The handlebar of a lifting arm is a rectangle, and the operator guides the load by its two long sides. This part is one long side.
- The cross members' axes are 575 mm apart. A corner block on each has a clamping socket of 28.05 mm bore, open from 80 mm down to a floor 28 mm from that axis.
- An M8 screw crosses each socket vertically, 42 mm from the axis, and must pass through this part.
- Two clamps of 28.25 mm bore slide on before the blocks and carry a control box.
- One end is held. Someone leaning on the far cross member puts 200 N down on each side.
- Held by bare or gloved hands all shift; light weight helps.
- 240 a year.

Sockets and clamps ask for a smooth round bar of 28 mm, so stock tube sawn to length does the job. At 519 mm it reaches the floor of both sockets.

The wall is the real choice. The 200 N works 533 mm from the screw at the held end: 107 Nm. The 9 mm screw hole goes through top and bottom, close to where bending is greatest, and with a 5 mm wall it leaves about 1.0 cm³ of section modulus. That is 107 MPa at most, under half of what 6061-T6 stands before it yields. At the socket's mouth, where the tube is whole, it is 55 MPa.

Each tube weighs half a kilogram. The holes lie 14 mm from each end and are drilled across on one line. Anodising gives a hard surface that doesn't blacken gloves.

The part in CadQuery (millimetres):

```python
"""Grip tube, along z from its end, which lies 28 mm from a cross member's axis; y is up in use."""

import cadquery as cq

CLEAR = {4: 4.5, 5: 5.5, 6: 6.6, 8: 9, 10: 11, 12: 13.5, 14: 15.5, 16: 17.5}  # ISO 273, medium

BAR_L = 575
BAR_D = 28
BAR_WALL = 5
CORNER_SOCKET = 28
CORNER_SCREW_X = (21, 42)  # between the two tubes, and through the grip tube
GRIP_TUBE_L = BAR_L - 2 * CORNER_SOCKET

result = (
    cq.Workplane("XY")
    .circle(BAR_D / 2)
    .circle(BAR_D / 2 - BAR_WALL)
    .extrude(GRIP_TUBE_L)
    .copyWorkplane(cq.Workplane("XZ", origin=(0, -BAR_D / 2, GRIP_TUBE_L / 2)))
    .rarray(1, BAR_L - 2 * CORNER_SCREW_X[1], 1, 2)
    .hole(CLEAR[8], BAR_D)
)
```
